A spring balancer hangs between two iron lugs, by an eye at each end. Each eye swings on a pin that stands out from its lug, and something must keep it off the lug's face. Levels count from that face.

- The pin is 29.92 mm across there, and a retaining washer sits at 43.2 mm.
- The eye is 36 mm thick, with a bronze bush of 36 mm outside diameter, and should run with its middle 25 mm out.
- The eye must swing freely, so a little end play has to remain.
- The pull of up to 16 kN goes through the pin; only small side forces reach this part.
- The smaller of the two lug faces is 72 mm across.
- Both ends use the same part: 300 a year.

With its middle at 25 mm, a 36 mm eye starts 7 mm from the lug. A turned ring 6.8 mm long fills that gap. Ring and eye together take 42.8 of the 43.2 mm before the washer, which leaves 0.4 mm of end play.

The bore of 30.2 mm slips over the pin. The outside is 44 mm, larger than the 36 mm bush, so the ring also bears on the steel of the eye and can't push the bush out of line. It stays well inside the lug's faced area.

It carries hardly any load, so mild steel S235 with zinc plating is enough. It is turned in two chuckings, with 0.5 mm lead-ins on its edges.

CAD program (FreeCAD, mm):

```python
"""Eye spacer."""

import FreeCAD as App
import Part
from FreeCAD import Vector

LEAD = 0.5

outside, inside, end = 44, 30.2, 6.8

piece = Part.makeCylinder(outside / 2, end).cut(Part.makeCylinder(inside / 2, end))

# a lead-in on each edge
rims = [e for e in piece.Edges if isinstance(e.Curve, Part.Circle)]
piece = piece.makeChamfer(LEAD, rims)

result = piece
Part.show(result)
```
